A heavy steel frame stands on a factory floor on M24 levelling screws with flat tips. Under each tip goes a loose foot that spreads the load, up to 60 kN with the floor anchors tightened, so that the concrete is pressed to no more than 5 N/mm². The frame's foot plate is nominally 38 mm above the floor and may be lowered by 8 mm during levelling without touching the foot. The tip must not wander off centre while the screw is turned under load. Coolant mist reaches the floor. 480 are needed a year.

60 kN at 5 N/mm² needs at least 12,000 mm², a disc of 124 mm. I take 130 mm. Less the 1 mm chamfer below, it presses the floor with 4.7 N/mm².

The lowered plate is 30 mm up, so the pad is 28 mm thick. A flat seat, 26 mm wide and 6 mm deep, catches the 24 mm screw and leaves 22 mm of steel under it. Across the middle the pad bends with about 42 N/mm², little for C45.

A round pad needs no aligning and is turned from a slice of bar. The upper edge has a 2 mm chamfer, and paint keeps the rust off.

CAD program (CadQuery, mm):

```python
"""Levelling pad."""

import cadquery as cq

LEVEL_PAD_D, LEVEL_PAD_T, LEVEL_DIMPLE = 130, 28, 6

result = (
    cq.Workplane("XY")
    .circle(LEVEL_PAD_D / 2)
    .extrude(LEVEL_PAD_T)
    .faces("<Z").edges().chamfer(1)
    .faces(">Z").edges().chamfer(2)
    .cut(cq.Workplane("XY", origin=(0, 0, LEVEL_PAD_T - LEVEL_DIMPLE)).circle(26 / 2).extrude(LEVEL_DIMPLE))
)
```
